This is the port side plate of a hydraulic arm's upper link, on an underwater vehicle. 24 a year.

Positions (x, z) are in mm from the shoulder axis, arm raised; the inner face is the datum.

- Shoulder: a pressed bush, 42 mm outside and 25 mm long. The turret leaves 31 mm outside the inner face, of which thrust faces take 6.
- Cylinder pin: 25 mm, pressed in at (95, 400), pushing with 25 kN.
- Elbow shaft at (262, 783): a 72 mm flange with four M10 threads on a 48 mm circle and four 10 mm dowel holes on a 54 mm circle, turned 45° from them. It takes 750 Nm.
- Two 6 mm webs are welded to the inner face. Their outer sides run from (−44, 10) toward (125, 750), and from (42, −16) through (170, 360) to (170, 660).
- Sea water; every kilogram costs lift.

The shoulder leaves exactly 25 mm for the plate, so I mill it from 25 mm 6061, which welds to the webs. Its edges follow the webs' outer sides. A rounded root of 45 mm radius surrounds the bush.

Only the shoulder needs the full thickness. Eight pockets, 10 mm deep from outside, leave a 15 mm skin with ribs and save about 1.2 kg. Their corners are 5.5 mm in radius, for an ordinary end mill. The cylinder pin sits in one of them and bears with 25,000 / (25 × 15) = 67 MPa.

Toward the elbow the plate becomes a link, 100 mm deep and 15 mm thick, flush with the inner face. Four dowels carry the torque: 750 / (4 × 0.027) = 6.9 kN each, or 46 MPa in holes of 9.98 mm. The M10 screws only clamp, and are countersunk so that nothing stands out.

CAD program (CadQuery, mm):

```python
"""Upper arm left."""

from math import cos, radians, sin, tan
import cadquery as cq

CLEAR = {3: 3.4, 6: 6.6, 8: 9, 10: 11, 12: 13.5, 16: 17.5}  # ISO 273 clearance holes
SUNK = 2.24  # ISO 10642 head, in diameters


def polar(r, angle):
    return r * cos(radians(angle)), r * sin(radians(angle))


DOWEL = 10
DOWEL_PRESS = 0.02
DOWEL_SEAT = DOWEL - DOWEL_PRESS  # reamed so in the plate, which grips the dowel; in the flange it slides
ELBOW = (262, 783)
SIDE_T = 25
LINK_T = 15
RIB_DEPTH = 10
ROOT_R = 45
KNUCKLE_R = 50
BUSH_D = 42
ARM_TOP, ARM_BROW, ARM_KINK, ARM_CHIN = (125, 750), (170, 660), (170, 360), (42, -16)
ARM_POCKETS = [[(-22, 62), (46, 62), (58, 126), (-7, 126)], [(-5, 134), (59, 136), (81, 236), (17, 230)], [(19, 238), (83, 244), (105, 346), (42, 338)],
               [(67, 137), (83, 137), (117, 238), (89, 236)], [(91, 244), (119, 246), (155, 349), (113, 346)], [(44, 347), (138, 357), (138, 379), (71, 464)],
               [(75, 475), (146, 386), (160, 386), (160, 485), (97, 574)], [(100, 586), (160, 499), (160, 655), (127, 712)]]
CYLINDER_HEAD = (95, 400)
CYLINDER_PIN = 25
SHAFT_PCD = 48
DOWEL_PCD = 54


def from_elbow(r, angle):
    x, z = polar(r, angle)
    return ELBOW[0] + x, ELBOW[1] + z


def make_upper_arm_left():
    """The port side plate, with its ribs and the elbow link; its inner face is y = 0."""
    body = (
        cq.Workplane("XZ")
        .polyline([polar(ROOT_R, 167), ARM_CHIN, ARM_KINK, ARM_BROW, ARM_TOP])
        .close()
        .extrude(-SIDE_T)
        .union(cq.Workplane("XZ").circle(ROOT_R).extrude(-SIDE_T))
    )

    slope = 26
    upper, lower = (from_elbow(KNUCKLE_R, slope + 90 * s) for s in (1, -1))
    run = polar(1, slope)
    armpit = (ARM_BROW[0], lower[1] - (lower[0] - ARM_BROW[0]) * tan(radians(slope)))
    link = (
        cq.Workplane("XZ")
        .moveTo(ARM_BROW[0], ARM_BROW[1] - 30)
        .lineTo(*armpit)
        .lineTo(*lower)
        .threePointArc(from_elbow(KNUCKLE_R, slope), upper)
        .lineTo(upper[0] - run[0] * 118, upper[1] - run[1] * 118)
        .lineTo(*ARM_TOP)
        .close()
        .extrude(-LINK_T)
        .edges(cq.selectors.NearestToPointSelector((armpit[0], LINK_T / 2, armpit[1])))
        .fillet(11)
    )
    part = body.union(link)

    for pocket in ARM_POCKETS:
        part = part.cut(
            cq.Workplane("XZ", origin=(0, SIDE_T, 0))
            .polyline(pocket)
            .close()
            .extrude(RIB_DEPTH)
            .edges("|Y")
            .fillet(5.5)
        )

    part = (
        part.copyWorkplane(cq.Workplane("XZ"))
        .pushPoints([(0, 0)])
        .hole(BUSH_D)
        .pushPoints([CYLINDER_HEAD])
        .hole(CYLINDER_PIN)
    )
    return (
        part.copyWorkplane(cq.Workplane("ZX", origin=(ELBOW[0], LINK_T, ELBOW[1])))
        .polarArray(SHAFT_PCD / 2, 45, 360, 4)
        .cskHole(CLEAR[10], SUNK * 10, 90)
        .polarArray(DOWEL_PCD / 2, 0, 360, 4)
        .hole(DOWEL_SEAT)
    )


result = make_upper_arm_left()
```
